Design the upper cover of a wheeled robot's base, shaped like two shoes side by side. Measure from the floor at the robot's middle, toes toward -y.

It stands on a flat plate whose top is at z 74, and runs into a rim about 462 wide and 542 long.
- Two legs, 137 wide and 141 deep, pass through at z 246, centred at x ±113, y -19.
- A round sensor tower of 88 rises at (0, -192).
- Under the toes, at (±120, -161.5), a circuit board of 84 x 100 and a motor driver of 76 x 106 must lift out upward.
- A battery 136 wide, with its top at z 148, slides out through the heel.
- The drive wheels, at x ±175, y 60, reach z 142.
- Separate lids close the openings: a shoe's tongue snaps in over the board and another over the driver, and a door screwed to the plate fills the heel.

Separate supports underneath take a foot's 300 N to the plate. Visitors see and kick this part, and it is wiped with a damp cloth. We need 40 a year.

At 40 a year, a smooth skin over half a metre long suits vacuum-forming, so I make it of ABS with a 3 mm wall and paint it. Forming wants a shape that leaves its tool: both shoes and the instep between them narrow all the way up from the plate, so one upward draw does it.

The collars are cut open at z 246 and leave a few millimetres round each leg. The other openings are routed afterwards:
- 90 for the tower, 1 mm clear all round
- two windows of 92 x 109 with 10 mm corners, so board and driver lift straight out
- a notch 144 wide from y 112 back through the heel, 4 mm clear on each side of the battery

The lower edge ends 0.2 mm above the plate, so the skin doesn't grind on it. Bosses can't be formed in the sheet, so the skin stays plain inside and the separate supports are bonded to it.

The part in build123d (millimetres):

```python
"""Shoe cover."""

import math
from functools import cache
from build123d import *

SEAM = 0.4
SHOE = ((60, 3, 232, -307, 182, 3.4), (76, 4, 231, -306, 180, 3.4), (95, 5, 229, -301, 175, 3.3), (115, 8, 226, -286, 167, 3.2), (135, 12, 222, -255, 155, 3.1),
        (155, 17, 217, -213, 142, 3), (180, 23, 210, -162, 122, 2.9), (205, 30, 202, -122, 96, 2.7), (228, 35, 194, -103, 72, 2.5), (246, 38, 188, -97, 60, 2.25), (260, 39, 186, -96, 57, 2.2))
INSTEP = ((60, -84, 84, -286, 167, 4), (76, -84, 84, -285, 165, 4), (95, -83, 83, -279, 160, 4), (112, -81, 81, -255, 152, 4), (128, -79, 79, -205, 142, 4),
          (150, -77, 77, -160, 125, 4), (172, -74, 74, -120, 98, 4), (186, -70, 70, -84, 60, 4), (191, -64, 64, -52, 26, 4))
HEEL, HEEL_FROM, HEEL_RUN, HEEL_W = 80, 60, 120, 240  # shoes and instep are drawn out backward, most in the middle
CHASSIS_Z, CHASSIS_T = 70, 4
DECK = CHASSIS_Z + CHASSIS_T
COVER_WALL, COVER_Z, COLLAR_Z = 3, DECK + SEAM / 2, 246
TONGUE_X = 120
WINDOW = (92, 109)
WINDOW_Y = -161.5
LIDAR_Y = -192
TOWER_D = 88
TOWER_HOLE = TOWER_D + 2
DOOR_W = 144
DOOR_Y = 112
DOOR_END = 260
CUT = Mode.SUBTRACT


def even(rows):
    """Rows at even steps, on curves that pass through the given ones and never overshoot them."""
    rows = [(*r, 0)[:7] for r in rows]
    steps = [math.hypot(b[0] - a[0], max(abs(v - u) for u, v in zip(a[1:5], b[1:5]))) for a, b in zip(rows, rows[1:])]
    rates = [[(v - u) / h for u, v in zip(a, b)] for a, b, h in zip(rows, rows[1:], steps)]
    slopes = [rates[0], *([2 * p * q / (p + q) if p * q > 0 else 0 for p, q in zip(a, b)] for a, b in zip(rates, rates[1:])), rates[-1]]
    out, count = [], min(max(round(sum(steps) / 15), 10), 24)
    for i in range(count):
        s, k = i * sum(steps) / (count - 1), 0
        while k < len(steps) - 1 and s > steps[k]:
            s, k = s - steps[k], k + 1
        t, h = s / steps[k], steps[k]
        out.append([(1 + 2 * t) * (1 - t) ** 2 * a + t * (1 - t) ** 2 * h * p + t * t * (3 - 2 * t) * b + t * t * (t - 1) * h * q for a, b, p, q in zip(rows[k], rows[k + 1], slopes[k], slopes[k + 1])])
    return out


def section(row, mid, count, crowd):
    """Points round one row: widest at y = mid, drawn in by its waist at x = 0, where crowd sets them closer."""
    z, x0, x1, y0, y1, n, waist = row
    mid, points = (y0 + y1) / 2 if mid is None else mid, []
    for k in range(count):
        t = math.pi / 2 + 2 * math.pi * (k + 0.5) / count
        c, s = math.cos(t + crowd * math.sin(2 * t)), math.sin(t + crowd * math.sin(2 * t))
        r = (abs(c) ** n + abs(s) ** n) ** (-1 / n)
        x = (x1 - x0) / 2 * r * c
        points.append(Vector((x0 + x1) / 2 + x, mid + (y1 - mid if s > 0 else mid - y0) * r * s * (1 - waist / (1 + (x / 26) ** 2)), z))
    return points


def hoop(points):
    return Wire([Edge.make_spline(points, periodic=True, parameters=list(range(len(points) + 1)))])


def heeled(p):
    """A point of the base, drawn out with the heel."""
    return p + Vector(0, HEEL * (math.cos(math.pi / 2 * p.X / HEEL_W) * max(p.Y - HEEL_FROM, 0) / HEEL_RUN) ** 2)


@cache
def skin(rows, inset=0.0, mid=None, count=24, crowd=0.0, heel=False):
    """A smooth solid through rows, with its surface moved in by inset."""
    rings, wires = [[heeled(p) if heel else p for p in section(r, mid, count, crowd)] for r in even(rows)], []
    for k, ring in enumerate(rings):
        below, above = rings[max(k - 1, 0)], rings[min(k + 1, len(rings) - 1)]
        points = [p - (ring[(i + 1) % count] - ring[i - 1]).cross(above[i] - below[i]).normalized() * inset for i, p in enumerate(ring)]
        if k in (0, len(rings) - 1):
            level = sum(p.Z for p in points) / count
            points = [Vector(p.X, p.Y, level) for p in points]
        wires.append(hoop(points))
    return Solid.make_loft(wires)


def shoe(inset=0.0):
    return skin(SHOE, inset, None, 32, heel=True)


def instep(inset=0.0):
    return skin(INSTEP, inset, heel=True)


def slab(x=(-600, 600), y=(-600, 600), z=(-600, 1600)):
    """A block between the given faces; those left out lie far away."""
    return Solid.make_box(abs(x[1] - x[0]), abs(y[1] - y[0]), abs(z[1] - z[0]), Plane((min(x), min(y), min(z))))


def rod(d, a, b):
    """A round bar or hole from point a to point b."""
    way = Vector(b) - Vector(a)
    return Solid.make_cylinder(d / 2, way.length, Plane(a, z_dir=way))


def rounded(corners):
    """A face with the corners (x, y, radius)."""
    with BuildSketch() as face:
        Polygon(*[c[:2] for c in corners], align=None)
        for x, y, r in corners:
            if r:
                fillet(face.vertices().sort_by_distance((x, y, 0))[0], r)
    shape = face.sketch.face()
    return shape if shape.normal_at().Z > 0 else -shape


def both_halves(half):
    """All corners of an outline that is symmetric about x = 0."""
    side = [c for c in half if c[0]]
    return side + [(-x, y, r) for x, y, r in side[::-1]]


def holes(d, spots, z=(-100, 100)):
    return [rod(d, (x, y, z[0]), (x, y, z[1])) for x, y in spots]


def shoes(inset):
    """Both shoes and the instep between them as one body."""
    return instep(inset).fuse(shoe(inset), shoe(inset).mirror(Plane.YZ))


def window_plan(side, inset=0.0):
    """The opening under a tongue."""
    return rounded([(side * TONGUE_X + s * (WINDOW[0] / 2 - inset), WINDOW_Y + t * (WINDOW[1] / 2 - inset), 10 - inset) for s, t in ((-1, -1), (1, -1), (1, 1), (-1, 1))])


def door_plan(inset=0.0):
    """The opening in the heel."""
    return rounded(both_halves(((DOOR_W / 2 - inset, DOOR_Y + inset, 7 - inset), (DOOR_W / 2 - inset, DOOR_END, 0))))


def upright(plan):
    return Solid.extrude(plan, (0, 0, COLLAR_Z))


openings = [upright(plan) for plan in (window_plan(1), window_plan(-1), door_plan())]
with BuildPart() as cover:
    add(shoes(0) & slab(z=(COVER_Z, COLLAR_Z)))
    add(shoes(COVER_WALL), mode=CUT)
    add(openings + holes(TOWER_HOLE, [(0, LIDAR_Y)], (DECK + 20, COLLAR_Z)), mode=CUT)

result = cover.part
```
